On top of a drone's motor, two folding blades turn on steel sleeves 35 mm either side of the rotor axis, and a part is needed that holds the sleeves' upper ends so that they don't lean outward. Taking the sleeves' top faces as z = 0, M8 bolts come down through both sleeves and clamp with 12 kN each, two M5 screws at 30 mm from the axis, square to the blades, reach seats at z = -18.6, and a fixed axle fitting 31 mm across passes up through the middle. The blades' eyes are 32 mm across and fold through 110° below z = 0; each blade pulls outward with 3.4 kN, half of it at this end, and 240,000 are needed a year.

The two blades pull in opposite directions, so one bar from sleeve to sleeve cancels their 1.7 kN within itself. The fixed axle stands in the middle, so the bar becomes a diamond-shaped plate round a hole of about 35 mm, which clears the fitting by at least 1.4 mm all round.

Beside the hole the plate is 5 mm thick and about 76 mm wide, which leaves some 150 mm² after the two M5 holes, and a mean stress near 11 MPa. The pull passes the hole some 28 mm to each side, so the two sides also bend, as a ring does: 0.18 x 1,700 N x 28 mm = 8.6 N m, on about 340 mm³, adds 25 MPa at the hole's edge. The sum of about 36 MPa is far below A380's yield of some 160 MPa. A raised ring round the hole stiffens it there.

A380 is die-cast and then drilled: 8.1 mm for the blade bolts, and 5.5 mm for the M5 screws. Two posts, 11 mm thick, are cast on underneath and reach down 18.6 mm to the screws' seats. They hold the plate level, and also stop the blades at the end of their fold. Tumbling and paint finish it. The faces under the screw and bolt heads, on the sleeves and at the posts' feet are masked and stay bare: at 12 kN a blade bolt stretches by only about 0.03 mm, and a coat of paint that creeps there would let it go slack.

The model, in build123d:

```python
"""Blade clamp. The sleeves' top faces, z = 0 in the brief, lie at z = 83.8 here."""

import math
from collections import namedtuple
from build123d import *

Z = Vector(0, 0, 1)
CUT = Mode.SUBTRACT
BOTH = (1, -1)
PITCH = {3: 0.5, 4: 0.7, 5: 0.8, 6: 1, 8: 1.25, 16: 1.5, 30: 2}  # ISO 261 threads: coarse to M8, fine above
SPACER_T = 1
FAN_TOP = 64
FAN_COVER_T = 1.2
HUB_TOP = 69
BLADE_PIVOT = 35
BLADE_ROOT_T = 12
CLAMP_SCREW = 30
CLAMP_T = 5
WAVE_GAP = 0.8
CLAMP_FACE = HUB_TOP + 2 * SPACER_T + BLADE_ROOT_T + WAVE_GAP


def tan(degrees):
    return math.tan(math.radians(degrees))


def facing(at, along, x=None):
    """A place whose z axis points along."""
    return Plane(Vector(at), x_dir=x, z_dir=Vector(along)).location


Drilled = namedtuple("Drilled", "at along d depth kind", defaults=["plain"])  # kind: plain, pointed (blind), reamed, seat (blind, reamed), tapped (through) or blind (tapped)


def left_and_right(half):
    return [*half, *((-p[0], *p[1:]) for p in reversed(half))]


def corner(before, at, after, radius):
    """Start, middle and end of the arc that rounds a corner."""
    u, v = (before - at).normalized(), (after - at).normalized()
    half = math.acos(u.dot(v)) / 2
    return at + u * (radius / math.tan(half)), at + (u + v).normalized() * (radius / math.sin(half) - radius), at + v * (radius / math.tan(half))


def sketch(points, height=0, r=0, inset=0, axis="z", least_r=0.3):
    """A polygon across an axis, its corners rounded by r (or by a point's third number), its sides moved in by inset (one number, or one a side)."""
    n, flat = len(points), [Vector(p[0], p[1]) for p in points]
    turn = math.copysign(1, sum(flat[k - 1].cross(flat[k]).Z for k in range(n)))
    insets = inset if isinstance(inset, list) else [inset] * n
    normals = [Z.cross(flat[(k + 1) % n] - flat[k]).normalized() * turn for k in range(n)]
    moved, radii = [], []
    for k in range(n):
        a, b, da, db = normals[k - 1], normals[k], insets[k - 1], insets[k]
        bend, radius = a.cross(b).Z, points[k][2] if len(points[k]) > 2 else r
        p = flat[k] + Vector(da * b.Y - db * a.Y, db * a.X - da * b.X) / bend
        moved.append({"z": Vector(p.X, p.Y, height), "y": Vector(p.X, height, p.Y), "x": Vector(height, p.X, p.Y)}[axis])
        radii.append(radius and max(radius - min(da, db) * math.copysign(1, bend * turn), least_r))
    arcs = [corner(moved[k - 1], moved[k], moved[(k + 1) % n], radii[k]) if radii[k] else (moved[k],) for k in range(n)]
    edges = []
    for k in range(n):
        edges += [Edge.make_three_point_arc(*arcs[k])] if radii[k] else []
        edges += [Edge.make_line(arcs[k][-1], arcs[(k + 1) % n][0])]
    return Face(Wire(edges))


def block(points, start, end, r=0, draft=0, inset=0, axis="z", least_r=0.3):
    """A sketch drawn from start to end along an axis, leaning in by the draft."""
    insets, drafts = (v if isinstance(v, list) else [v] * len(points) for v in (inset, draft))
    far = [i + abs(end - start) * tan(d) for i, d in zip(insets, drafts)]
    return Solid.make_loft([sketch(points, h, r, i, axis, least_r).outer_wire() for h, i in ((start, insets), (end, far))], ruled=True)


def rod(at, along, d, length, draft=0):
    plane = Plane(Vector(at), z_dir=Vector(along))
    return Solid.make_cone(d / 2, d / 2 - length * tan(draft), length, plane) if draft else Solid.make_cylinder(d / 2, length, plane)


def spun(profile):
    return Solid.revolve(sketch(profile, axis="y"), 360, Axis.Z)


def pad(*sizes, **more):
    add(block(*sizes, **more))


def boss(*sizes):
    add(rod(*sizes))


def bore(*sizes):
    add(rod(*sizes), mode=CUT)


def drill(holes):
    cutters = []
    for h in holes:
        core = [(h.d / 2 - PITCH[h.d] / 2, h.depth), (h.d / 2 - PITCH[h.d] / 2, h.depth + 3 * PITCH[h.d])] if h.kind == "blind" else []
        profile = [(0, -0.5), (h.d / 2, -0.5), (h.d / 2, h.depth), *core]
        cutters.append(facing(h.at, h.along) * spun([*profile, (0, profile[-1][1] + 0.3 * h.d * (h.kind in ("pointed", "seat")))]))
    add(cutters, mode=CUT)


CLAMP_HOLES = [hole for s in BOTH for hole in (Drilled((s * BLADE_PIVOT, 0, CLAMP_FACE + CLAMP_T), -Z, 8.1, 6), Drilled((0, s * CLAMP_SCREW, CLAMP_FACE + CLAMP_T), -Z, 5.5, 24))]
cast = False

top = CLAMP_FACE + CLAMP_T
with BuildPart() as part:
    pad(left_and_right([(9, -38, 8), (22, -19, 14), (51, -15, 13), (51, 15, 13), (22, 19, 14), (9, 38, 8)]), CLAMP_FACE, top, draft=8)
    boss((0, 0, top - 1), Z, 46, 4, 30)
    for side in BOTH:
        boss((0, side * CLAMP_SCREW, CLAMP_FACE), -Z, 11, CLAMP_FACE - FAN_TOP - FAN_COVER_T, 1.5)
        bore((0, side * CLAMP_SCREW, top), -Z, 4.8, 14, 2)
    bore((0, 0, top + 4), -Z, 35, 10, 3)
    if not cast:
        drill(CLAMP_HOLES)

result = part.part
```
